Between a robot's skirt and torso runs a visible waist band in two halves. You have the right-hand one. Coordinates: floor, middle plane and the robot's centre, x to the rear.

The styled body surface is given, about 88 mm from the middle at its narrowest. The skirt follows it and ends level at z = 925 mm. The torso shell hangs outside your part: its inner face is 3.8 mm off the body surface, and its hem slopes along z = 985 + 0.66x.

The steel frame's face is at y = 36 mm, with M4 threads at x = -40, z = 977 and x = 0, z = 1,002 mm. No fastener may show once the torso is on. The other half meets yours on the middle plane; at the back that seam is in plain view and must stay flush. In front the screen hides it.

Visitors may lean on the band. 1,000 a year.

The band has to slip into 3.8 mm between skirt and torso. I give it a 2.5 mm wall that starts 0.9 mm outside the body surface, which leaves 0.4 mm under the torso. It is injection moulded in ABS and painted, and the tool opens sideways.

The lower edge slopes with the body and laps over the skirt. The upper edge runs up under the torso's hem, and both screws sit in that hidden strip.

The frame is about 57 mm inside the skin there. Two drafted wells reach in to it, so short M4 screws clamp plastic directly on steel. A visitor who leans from the side pushes along the wells. One who leans from behind bends them. If the push is low, the lower edge rests on the skirt after 0.9 mm. With both ends held, that sway puts 6 x 2,300 x 0.9 x 6.5 / 57² = 25 MPa in them, against about 40 MPa for ABS. Level with the wells the skirt is no help. There the four of them, 13 mm outside and 9 mm inside (1,080 mm⁴ each), sway as far only at 4 x 12 x 2,300 x 1,080 x 0.9 / 57³ = 580 N, so a hard lean of 300 N puts about 13 MPa in them.

Screws near the side cannot keep the back seam flush. Two ribs, 1.2 mm thick at the seam, therefore reach 6 mm across it, under the other half's wall and beside that half's own ribs. Their tips are bevelled to find their way. The edge stops 0.3 mm short of the middle plane.

To leave the tool, the ribs must thicken all the way to where they run out into the 2.5 mm wall, 50 mm from the seam. From 1.4 mm, with the 0.7 degrees of the trimmed edges, they would reach 2.6 mm there, and the lower one would leave a sink mark in plain view. They therefore start at 1.2 mm and take 0.25 degrees on each flank, which keeps them under 1.7 mm: 1.2 + 2 x 50 x tan 0.25° = 1.64 mm. Where they still stand about half their depth, 35 mm from the seam, they are 1.5 mm thick, 60% of the wall. With so little draft, their slots in the tool are polished along the pull. I ask the designer of the left half for the same thickness and draft.

The model, in FreeCAD:

```python
"""Waist right."""

import math
import FreeCAD as App
import Part
from FreeCAD import Vector

BODY = [
    (100, -261, 0, 262, 0, 262, 0, 0), (200, -237, 0, 236, 0, 237, 0, 0), (300, -216, 0, 208, 0, 215, 0, 0),
    (400, -198, 0, 181, 0, 196, 0, 0), (500, -181, -1, 154, 0, 179, 0, 0.03), (600, -165, -2.5, 128, 0, 162, 0, 0.1),
    (700, -153, -5.5, 106, 0, 145, 0, 0.24), (800, -144, -11.5, 83, 0, 125, 0, 0.44), (880, -136, -16, 58, 0, 104, 0, 0.6),
    (935, -130, -16, 40, 0, 89, 0, 0.66), (985, -129, -20, 40, 0, 88, 1, 0.66), (1035, -138, -18, 70, 0, 108, 4, 0.6),
    (1095, -140, -14, 108, 0, 128, 6, 0.52), (1150, -128, -4, 130, 0, 134, 6, 0.46), (1190, -110, 2, 122, 0, 121, 6, 0.43),
    (1222, -92, 0, 101, 0, 96, 6, 0.42)]
WALL = 2.5  # moulded shells
DRAFT = 0.7  # of trimmed edges
WAIST_LIFT = 0.9
WAIST_LOW = 880
WAIST_TOP = 1020
BODY_GAP = 0.6
KEY_T, KEY_DEEP, KEY_NOSE, KEY_ROOT, KEY_PLAY, KEY_LEAD = 1.2, 5, 6, 70, 0.15, 1.2  # ribs that reach across the seam between the halves
KEY_DRAFT = 0.25  # of the ribs' flanks; more would thicken them until the wall sinks
WAIST_KEYS = (960, 1025)
WAIST_SCREWS = [(-40, 977), (0, 1002)]
CLEAR = {3: 3.4, 4: 4.5, 5: 5.5, 6: 6.6, 8: 9}  # ISO 273 clearance holes
CHEEK_Y = 36  # outer faces of the steel frame


def sin(degrees):
    return math.sin(math.radians(degrees))


def cos(degrees):
    return math.cos(math.radians(degrees))


def tan(degrees):
    return math.tan(math.radians(degrees))


TORSO_SPAN = (800, 1222)


def row_at(rows, s):
    """The row at station s, on smooth curves through the given rows."""
    k = min(max(sum(r[0] <= s for r in rows) - 1, 0), len(rows) - 2)

    def rate(i):
        a, b = rows[max(i - 1, 0)], rows[min(i + 1, len(rows) - 1)]
        return [(v - u) / (b[0] - a[0]) for u, v in zip(a, b)]

    h = rows[k + 1][0] - rows[k][0]
    t = (s - rows[k][0]) / h
    return [(1 + 2 * t) * (1 - t) ** 2 * a + t * (1 - t) ** 2 * h * p + t * t * (3 - 2 * t) * b + t * t * (t - 1) * h * q
            for a, b, p, q in zip(rows[k], rows[k + 1], rate(k), rate(k + 1))]


def spot(s, turn):
    """The point of the body at station s, so many degrees round from its high edge."""
    _, low, widest, high, centre, half, full, lean = row_at(BODY, s)
    size = 1 + full / 100 * sin(2 * turn) ** 2
    c = size * cos(turn)
    u = widest + (high - low) / 2 * c + ((high + low) / 2 - widest) * c * c
    return Vector(u, centre + half * size * sin(turn), s + lean * u)


def section(s, grow, arc):
    """A flat outline of the body, grown square to its surface. The arc is closed by its chord."""
    count = round((arc[1] - arc[0]) / 15)
    turns = [arc[0] + (arc[1] - arc[0]) * k / count for k in range(count + 1)]
    axis = Vector(-row_at(BODY, s)[7], 0, 1).normalize()

    def normal(t):
        return (spot(s, t + 0.5) - spot(s, t - 0.5)).cross(spot(s + 0.002, t) - spot(s - 0.002, t)).normalize()

    points = []
    for t in turns:
        n = normal(t)
        flat = n - axis * n.dot(axis)
        points.append(spot(s, t) + flat * (grow / flat.dot(flat)))
    curve = Part.BSplineCurve()
    curve.interpolate(Points=points, Parameters=[float(k) for k in range(count + 1)])
    return Part.Wire([curve.toShape(), Part.makeLine(points[-1], points[0])])


def inset(points, by):
    """A closed anticlockwise run of points moved inward."""
    pairs = list(zip(points, points[1:] + points[:1]))
    normals = [Vector(a[1] - b[1], b[0] - a[0], 0).normalize() for a, b in pairs]
    moves = [(m + n) * (by / (1 + m.dot(n))) for m, n in zip(normals[-1:] + normals, normals)]
    return [(p[0] + m.x, p[1] + m.y) for p, m in zip(points, moves)]


def side_cut(corners, near=0, far=-300, draft=DRAFT):
    """An outline seen from the side, drawn out along Y and narrowing by its draft."""
    wires = []
    for y in (near, far):
        points = [Vector(x, y, z) for x, z in inset(corners, abs(y - near) * tan(draft))]
        wires.append(Part.makePolygon(points + points[:1]))
    return Part.makeLoft(wires, True, True)


def seam(station, *xs):
    """Points on the leaning section of the body at that station, seen from the side."""
    lean = row_at(BODY, station)[7]
    return [(x, station + lean * x) for x in xs]


def across(xz, start, end, d, draft=0):
    """A round bar along Y, widening by its draft."""
    at, way, length = Vector(xz[0], start, xz[1]), Vector(0, end - start, 0), abs(end - start)
    if draft:
        return Part.makeCone(d / 2, d / 2 + length * tan(draft), length, at, way)
    return Part.makeCylinder(d / 2, length, at, way)


def trunk(grow):
    stations = [r[0] for r in BODY if TORSO_SPAN[0] <= r[0] <= TORSO_SPAN[1]]
    while len(stations) < 15:
        stations = sorted(stations + [(a + b) / 2 for a, b in zip(stations, stations[1:])])
    wires = [section(s, grow, (172 - grow, 368 + grow)) for s in stations]
    return Part.makeLoft(wires, True, False, False, 8)


def key_bar(origin, out):
    """A drafted rib along Y with its nose beyond the seam. The origin is on the seam, and out points through the wall."""
    aside = Vector(0, 1, 0).cross(out)

    def inner(station):
        return station * tan(DRAFT) - KEY_DEEP

    profile = [(inner(-KEY_ROOT), -KEY_ROOT), (2, -KEY_ROOT), (2, 0),
               (-KEY_PLAY, 0), (-KEY_LEAD, KEY_NOSE), (inner(KEY_NOSE), KEY_NOSE)]
    a, b = [[origin + out * x + Vector(0, station, 0) + aside * (flank * (KEY_T / 2 - station * tan(KEY_DRAFT)))
             for x, station in profile] for flank in (-1, 1)]
    outlines = [a, b] + [[a[i - 1], a[i], b[i], b[i - 1]] for i in range(len(a))]
    faces = [Part.Face(Part.makePolygon(points + points[:1])) for points in outlines]
    return Part.Solid(Part.Shell(faces))


def keyed(half, inside, gap, heights):
    """A shell drawn as the left one, with ribs up the back of its seam. A rib's nose reaches under the other half's wall,
    beside that half's rib, so that the halves neither step nor slide."""
    skin, limit = trunk(inside), trunk(inside + 1)
    keys = []
    for k, z in enumerate(heights):
        ray = skin.common(Part.makeLine(Vector(0, 0, z), Vector(300, 0, z)))
        point = max((v.Point for v in ray.Vertexes), key=lambda p: p.x)
        face = min(skin.Faces, key=lambda f: f.distToShape(Part.Vertex(point))[0])
        normal = face.normalAt(*face.Surface.parameter(point))
        out = Vector(1, 0, normal.z / normal.x).normalize()
        shift = Vector(0, 1, 0).cross(out) * ((-1) ** k * (KEY_T + KEY_PLAY) / 2)
        keys.append(key_bar(Vector(point.x, -gap / 2, point.z) + shift, out).common(limit))
    return half.fuse(keys).removeSplitter()


def waist_half():
    outline = seam(WAIST_LOW, -200, 150) + seam(WAIST_TOP, 150, -200)
    waist = trunk(WAIST_LIFT + WALL).common(side_cut(outline, near=-BODY_GAP / 2))
    waist = waist.cut(trunk(WAIST_LIFT).cut([across(at, -CHEEK_Y, -130, 13, 1) for at in WAIST_SCREWS]))
    waist = waist.cut([across(at, -CHEEK_Y - WALL, -130, 9, 1) for at in WAIST_SCREWS])  # screw wells
    return waist.cut([across(at, 0, -50, CLEAR[4]) for at in WAIST_SCREWS])


# The right-hand twin of the left-hand piece
result = keyed(waist_half(), WAIST_LIFT, BODY_GAP, WAIST_KEYS).mirror(Vector(0, 0, 0), Vector(0, 1, 0))
Part.show(result)
```
